- Holds one end of a removable stone guard in the window of a dredging hood. The guard is unscrewed from the front.
- Hood: 4.76 mm mild steel, rolled to 140 mm outside radius about the auger's axis. All radii here are from that axis.
- The window has an ear, 27 mm high, for the guard's pad. The pad is 26 mm high, 24 mm wide and 9.5 mm thick; its back lies at radius 144.8 mm.
- An M8 x 25 countersunk screw goes through the pad, 67 mm from the window's middle, and reaches 15.5 mm beyond the pad's back.
- The flow to the pump fills the window to 55 mm from its middle and must stay clear.
- Load: a jammed stone pushes the guard up or down with 2.2 kN, shared by two seats.
- 120 a year, in abrasive sludge.

The screw needs over 15 mm of thread behind a thin curved skin. A plate set on edge gives that depth and can be cut to the hood's curve in one go, so I laser-cut it from 19 mm S235 and weld it on.

Its front edge follows the 140 mm radius. It is 60 mm high, so it bridges the 27 mm ear and stands on sound skin for about 16 mm above and below.

A notch, 27 mm high and reaching to radius 144.8 mm, takes the pad's back. The pad has 0.5 mm of play at each side, so if a stone shifts the guard, the notch backs up the screw.

Behind the notch lie 20 mm of steel with an M8 thread through them, drilled edgewise. Centred on the screw, the plate ends 57.5 mm from the window's middle, just outside the flow. The outer corners are rounded to 15 mm.

The part in build123d (millimetres):

```python
"""Guard seat."""

from build123d import *

PLATE_5 = 4.76
PLATE_10 = 9.53
PLATE_19 = 19.05
HOOD_R = 140
GUARD_PLAY = 0.5
GUARD_PAD, GUARD_SEAT = (24, 26), (20, 60)  # wide, high; deep, high
GUARD_R = HOOD_R - PLATE_5
UP = (Align.CENTER, Align.CENTER, Align.MIN)
X = Vector(1, 0, 0)


def plate(face, thickness, *holes):
    """A flat piece: face, less each (diameter, centres)."""
    with BuildPart() as piece:
        with BuildSketch():
            add(face)
            for d, centres in holes:
                with Locations(*centres):
                    Circle(d / 2, mode=Mode.SUBTRACT)
        extrude(amount=thickness)
    return piece.part


def facing(origin, z_dir, x_dir=None):
    return Location(Plane(origin, x_dir, z_dir) if x_dir is not None else Plane(origin, z_dir=z_dir))


def guard_seat_face():
    """About the auger's axis: it bridges an ear of the window from behind, with a notch for the guard's pad."""
    with BuildSketch() as shape:
        Rectangle(GUARD_R + PLATE_10 + GUARD_SEAT[0], GUARD_SEAT[1], align=(Align.MIN, Align.CENTER))
        fillet(shape.vertices().group_by(Axis.X)[-1], 15)
        Circle(HOOD_R, mode=Mode.SUBTRACT)
        Rectangle(2 * (GUARD_R + PLATE_10), GUARD_PAD[1] + 2 * GUARD_PLAY, mode=Mode.SUBTRACT)
    return shape.face()


with BuildPart() as seat:
    add(plate(guard_seat_face(), PLATE_19))
    with Locations(facing((GUARD_R + PLATE_10, 0, PLATE_19 / 2), X)):
        Cylinder(4, GUARD_SEAT[0], align=UP, mode=Mode.SUBTRACT)

result = seat.part
```
